This is the bar that a gloved operator holds when carrying a wafer cassette. Positions are from its own centre.

Two 8 mm steel rods enter its ends along its axis, each reaching in to 122 mm from the centre. Outside the bar the rods are straight only as far as 140 mm, where they bend. Each is held by a 2.5 mm spring pin, 12 mm long, at 127.5 mm, upright when the handle is folded.

Folded, the bar lies in a tray: the floor is 6 mm below its axis, the front wall 23 mm ahead and a rib 42 mm behind, and nothing may stand more than 7 mm above the axis. Fingers must reach in behind it. Raised, the handle turns through 90° and must take 270 N at mid-length without set, borne by hinges 131.5 mm either side of the centre. It is wiped with isopropanol. 1,500 a year.

Flat bar already has the right shape for a hand and a shallow tray. I saw 6061-T6 with 3 mm edge radii, mill it to length, drill and ream it, and anodise it.

At 12 mm high it rests on the tray's floor and stays 1 mm below the height limit; the pins end flush. At 16 mm wide it leaves 34 mm behind for fingers. Raised, the 16 mm side stands upright and takes the bending: 135 N × 131.5 mm / 460 mm³ = 39 MPa, a small part of the alloy's yield.

The bar is 266 mm long, so its ends stop 7 mm short of the rods' bends. Each socket is 8.05 mm wide and 12.5 mm deep. That leaves 1.5 mm beyond the rod's end, so the rod never bottoms before the pin holes line up, and 2 mm of wall above and below.

CAD program (build123d, mm):

```python
"""Grip."""

from build123d import *

HANDS = LEFT, RIGHT = 1, -1
RIB_END = 133
ARM_D = 8
IN_GRIP = 11
GRIP_W, GRIP_H, GRIP_R, GRIP_L = 16, 12, 3, 2 * RIB_END
SOCKET_D, SOCKET_L = ARM_D + 0.05, IN_GRIP + 1.5
GRIP_PIN_D, GRIP_PIN_Y = 2.5, RIB_END - IN_GRIP / 2

with BuildPart() as grip:
    with BuildSketch(Plane.XZ):
        RectangleRounded(GRIP_W, GRIP_H, GRIP_R)
    extrude(amount=GRIP_L / 2, both=True)
    with Locations([Plane((0, hand * GRIP_L / 2, 0), z_dir=(0, hand, 0)) for hand in HANDS]):
        Hole(SOCKET_D / 2, SOCKET_L)
    with GridLocations(0, 2 * GRIP_PIN_Y, 1, 2):
        Hole(GRIP_PIN_D / 2)

result = grip.part
```
